Two of these brake the fold of a drone's arm, one on each side of the hinge, so that a dropped arm doesn't slam. Each should give about 0.8 N m, dry. Datum: the pivot's axis and the hinge's middle plane.

A 4.96 mm pin runs through. Inboard, the face to rub on is a bronze flange, 9.4 mm across, 7 mm from the middle plane. Outboard, a 7 mm steel head or washer pushes with 1,150 N. Between them is the aluminium fork: its 6.5 mm bore ends at 15.5 mm in a 7.3 mm recess. At its inner end, from 7.2 to 8.6 mm, a flat ledge lies 3.45 mm from the axis.

The sleeve goes in from inside the fork, which is 14.4 mm wide. It must turn with the fork and pass the whole push to the bronze. Expect damp and dust; 2,400 a year.

The push must reach the bronze and not be lost in the fork, so the sleeve has to slide and stand proud. Its barrel is 6.46 mm in a 6.5 mm bore. It is 8.7 mm long, which brings its end to 15.7 mm, 0.2 mm above the recess floor.

The inner flange is 9.4 mm across and 1.5 mm thick. With a friction of 0.2 at a mean radius of 3.5 mm, 1,150 N gives 0.8 N m. A flat milled 3.4 mm from the axis lies 0.05 mm off the fork's ledge and keys the sleeve. It misses the barrel, whose radius is 3.23 mm.

I turn it from 303 stainless, which runs against bronze and doesn't rust. The smallest section is the chamfered outer end, about 9 mm², which carries 125 MPa. Bore and outside are cut in one chucking, and the rubbing face is turned after parting. At 8.7 mm it passes easily into the fork.

The model, in CadQuery:

```python
"""Friction sleeve. The rubbing face lies on z = 0; the flat of the flange, toward +X, lies on the fork's ledge."""

import cadquery as cq

HINGE_W = 35
EYE_W = 13
EDGE = 0.3
PIVOT_HOLE = 5
PIVOT_RECESS = 2
BUSH_FLANGE_D = 9.4
BUSH_FLANGE_T = 0.5
SLEEVE_D = 6.46
SLEEVE_FLANGE_T = 1.5
SLEEVE_FLAT = 3.4
SLEEVE_PROUD = 0.2
SLEEVE_IN = EYE_W / 2 + BUSH_FLANGE_T
SLEEVE_OUT = HINGE_W / 2 - PIVOT_RECESS + SLEEVE_PROUD
SLEEVE_L = SLEEVE_OUT - SLEEVE_IN

sleeve = (
    cq.Workplane("XY")
    .circle(BUSH_FLANGE_D / 2)
    .extrude(SLEEVE_FLANGE_T)
    .faces(">Z")
    .workplane()
    .circle(SLEEVE_D / 2)
    .extrude(SLEEVE_L - SLEEVE_FLANGE_T)
    .faces("<Z")
    .edges()
    .chamfer(EDGE)
    .faces(">Z")
    .edges()
    .chamfer(SLEEVE_PROUD)
    .faces(">Z")
    .workplane()
    .hole(PIVOT_HOLE)
)

flat = (
    cq.Workplane("XY")
    .box(BUSH_FLANGE_D, 2 * BUSH_FLANGE_D, SLEEVE_L, centered=(False, True, False))
    .translate((SLEEVE_FLAT, 0, 0))
)

result = sleeve.cut(flat)
```
